A motor or a hand crank must be able to charge a breaker's spring through the same worm. Design its shaft, for 1,500 breakers a year. Distances count back from the front cover.

- A crank sleeve spans 14 to 60 mm. From 34 mm it holds a roller clutch, 12 x 18 x 26, whose rollers run on the shaft and pass up to 12 N m. In front of that its bore is only 6 mm. It must not come off forward.
- Two 6001 bearings stand at 120.5 to 128.5 and 217.5 to 225.5 mm.
- A bronze worm wheel has its axis 40.6 mm above, at 171.5 mm: 30 teeth, module 2, for a left-hand worm of two starts and 20 mm pitch diameter.
- A spur gear, 12 mm bore, sits at 229.5 to 251.5 mm, with a 4 mm cross pin at 246.5.

The motor brings 2.25 N m at 300 rpm, and the wheel pushes the shaft forward with 610 N. Indoors, greased.

The clutch has no inner ring, so the shaft is its raceway and must be hard there, as must the worm. Heat-treated 42CrMo4 is turned, induction-hardened from the raceway to the worm, phosphated and ground. Grinding comes last, because phosphate would roughen the raceway and thicken it and the bearing seats by some 0.01 mm; grease protects the bare steel.

The clutch's bore sets 12 mm. Its full 12 N m twists that section with 12,000 / 339 = 35 MPa.

The worm is cut from the solid, 24 mm outside and 32 mm long. Its grooves go down to 15 mm. On both sides the shaft is 14.5 mm, so the tool runs out freely. These lengths end in shoulders against the bearings, which take the 610 N. Being left-handed, the worm charges the spring when the crank turns clockwise.

The bearings sit on 12.01 mm, and the spur gear on the same diameter behind them, with a 4 mm cross hole.

In front, a 5.9 mm stub from 10 to 34.1 mm passes through the sleeve. A clip in its groove, just before the sleeve's front end, keeps the sleeve on.

The part in build123d (millimetres):

```python
"""Worm shaft. Left-handed, so that the crank turns clockwise; z counts from the cover."""

from math import asin, cos, degrees, pi, radians, sin, tan
from build123d import *

def both(size, middle=0):
    return middle - size, middle + size


CENTRE = (0, 0)
RUN = 0.05
SEAT_FIT = 0.01
END_PLAY = 0.1
BACKLASH = 0.1
LEAD_IN = 0.5
DRAFT = 0.6
CLIP = {3.2: (7, 0.6), 4: (9, 0.7), 6: (12, 0.7), 8: (16, 1), 9: (18.5, 1.1), 12: (23, 1.3)}  # DIN 6799 by groove: outside, thickness
CHARGE_HOLE = (118, 182)
SMALL_BEARING = (12, 28, 8)
CAM = (160, 330)
CRANK_CLUTCH = (12, 18, 26)
WORM_MODULE, WORM_STARTS, WORM_D, WORM_L, WORM_TEETH = 2, 2, 20, 32, 30
WORM_ANGLE = degrees(asin(WORM_STARTS * WORM_MODULE / WORM_D))
WORM_PITCH, WORM_FLANK, WORM_HEX = pi * WORM_MODULE / cos(radians(WORM_ANGLE)), 20.4, (14, 30)
WORM_STUB, WORM_RACE = 6, (34, 34 + CRANK_CLUTCH[2])
WORM_WHEEL_D = WORM_TEETH * WORM_MODULE / cos(radians(WORM_ANGLE))
WHEEL_MODULE, PINION_TEETH, WHEEL_TEETH = 2, 20, 88
SPUR_W = 12
GEAR_HUB = 10
COUNTER_Z = CHARGE_HOLE[1] + (WORM_D + WORM_WHEEL_D) / 2
COUNTER = (CAM[0] + ((WHEEL_MODULE * (PINION_TEETH + WHEEL_TEETH) / 2) ** 2 - (CAM[1] - COUNTER_Z) ** 2) ** 0.5, COUNTER_Z)
GEARBOX_Y = both(54, COUNTER[0])
SPUR_Y = GEARBOX_Y[1] + 4
WORM_SEATS = (GEARBOX_Y[0] + 3, GEARBOX_Y[1] - SMALL_BEARING[2])
THROUGH = 1000


def lean(length, angle=DRAFT):
    """How far a drafted face leans over a length."""
    return length * tan(radians(angle))


def outline(*corners):
    """A face within corners (u, v) or (u, v, radius)."""
    turns = []
    for before, corner, after in zip(corners[-1:] + corners[:-1], corners, corners[1:] + corners[:1]):
        point = Vector(corner[:2])
        if len(corner) == 2 or not corner[2]:
            turns.append([point])
            continue
        back, on = (Vector(before[:2]) - point).normalized(), (Vector(after[:2]) - point).normalized()
        half = radians(back.get_angle(on)) / 2
        run, rise = corner[2] / tan(half), corner[2] / sin(half) - corner[2]
        turns.append([point + back * run, point + (back + on).normalized() * rise, point + on * run])
    edges = []
    for turn, following in zip(turns, turns[1:] + turns[:1]):
        if len(turn) == 3:
            edges.append(Edge.make_three_point_arc(*turn))
        if (following[0] - turn[-1]).length > 1e-6:
            edges.append(Edge.make_line(turn[-1], following[0]))
    return Face(Wire(edges))


def panel(us, vs, radius=0):
    """A rectangle between two values of u and two of v."""
    return outline((us[0], vs[0], radius), (us[1], vs[0], radius), (us[1], vs[1], radius), (us[0], vs[1], radius))


def disc(diameter, centre=CENTRE):
    return Face(Wire.make_circle(diameter / 2, Plane((*centre, 0))))


def pad(faces, start, end, plane=Plane.XY, mode=Mode.ADD):
    """Sketches faces on a main plane and extrudes them between two values of the third coordinate."""
    way = Vector([abs(value) for value in plane.z_dir])
    with BuildSketch(Plane(way * min(start, end), plane.x_dir, plane.z_dir)) as profile:
        for face in faces if isinstance(faces, list) else [faces]:
            add(face)
    extrude(profile.sketch, abs(end - start), dir=way, mode=mode)


def pocket(faces, start=-THROUGH, end=THROUGH, plane=Plane.XY):
    pad(faces, start, end, plane, Mode.SUBTRACT)


def drill(diameter, centres=(CENTRE,), start=-THROUGH, end=THROUGH, plane=Plane.XY):
    pocket(Sketch([disc(diameter, centre) for centre in centres]), start, end, plane)


def spin(face, mode=Mode.ADD, plane=Plane.XZ):
    """Revolves a section in (radius, height) about the plane's upright axis."""
    with BuildSketch(plane) as profile:
        add(face)
    revolve(profile.sketch, Axis(plane.origin, plane.y_dir), mode=mode)


def steps(start, *rounds, bore=0, edge=0.5, lead=0, root=0):
    """The section of a turned piece from height start: rounds are (diameter, up to height).

    Both ends are chamfered, the bore by lead; high shoulders have the radius root at their foot.
    """
    corners, height, sizes = [], start, [0, *[diameter for diameter, _ in rounds], 0]
    for (diameter, end), before, after in zip(rounds, sizes, sizes[2:]):
        corners += [(diameter / 2, z, root * (beside > diameter + 4 * root)) for z, beside in ((height, before), (end, after))]
        height = end
    first, last = corners[0][0], corners[-1][0]
    if edge:
        corners = [(first - edge, start), (first, start + edge), *corners[1:-1], (last, height - edge), (last - edge, height)]
    return outline((bore / 2 + lead, start), *corners, (bore / 2 + lead, height), *[(bore / 2, height - lead), (bore / 2, start + lead)] * bool(lead))


def clip_groove(size, start):
    """The groove for a DIN 6799 clip that lies from start upward."""
    spin(panel((size / 2, size), (start, start + CLIP[size][1] + 0.05)), Mode.SUBTRACT)


def worm_shaft_section():
    (start, end), (front, rear), journal = both(WORM_L / 2, COUNTER[0]), WORM_SEATS, SMALL_BEARING[0]
    return steps(WORM_HEX[0] - 4, (CRANK_CLUTCH[0], front - 1), (journal + SEAT_FIT, front + SMALL_BEARING[2]), (14.5, start), (WORM_D + 2 * WORM_MODULE, end), (14.5, rear),
                 (journal + SEAT_FIT, SPUR_Y + SPUR_W + GEAR_HUB), root=1)


def worm_shaft_blank():
    """With the stub that keeps the crank sleeve on."""
    tip, shoulder, stub, race = WORM_HEX[0] - 4, WORM_RACE[0] + END_PLAY, WORM_STUB / 2 - RUN, CRANK_CLUTCH[0] / 2
    with BuildPart() as blank:
        spin(worm_shaft_section())
        spin(outline((stub - LEAD_IN, tip), (stub, tip + LEAD_IN), (stub, shoulder, 1), (race - LEAD_IN, shoulder), (race, shoulder + 2 * LEAD_IN), (race, tip)), Mode.SUBTRACT)
        clip_groove(4, WORM_HEX[0] - END_PLAY - CLIP[4][1] - 0.05)
    return blank.part


halves = [(WORM_D / 2 + rise, WORM_PITCH / 4 + BACKLASH + lean(rise, WORM_FLANK)) for rise in (-1.25 * WORM_MODULE, 1.15 * WORM_MODULE)]
with BuildPart() as groove:
    with BuildLine():
        Helix(WORM_STARTS * WORM_PITCH, WORM_STARTS * WORM_PITCH, WORM_D / 2, lefthand=True)
    with BuildSketch(Plane.XZ):
        add(outline(*halves, *[(radius, -half) for radius, half in halves[::-1]]))
    sweep(is_frenet=True)
blank = worm_shaft_blank()
with BuildPart() as shaft:
    add(blank)
    drill(4, [(0, SPUR_Y + SPUR_W + GEAR_HUB / 2)], plane=Plane.XZ)
    with Locations([(0, 0, COUNTER[0] + k * WORM_PITCH) for k in range(-4, 3)]):
        add(groove.part, mode=Mode.SUBTRACT)

result = shaft.part
```
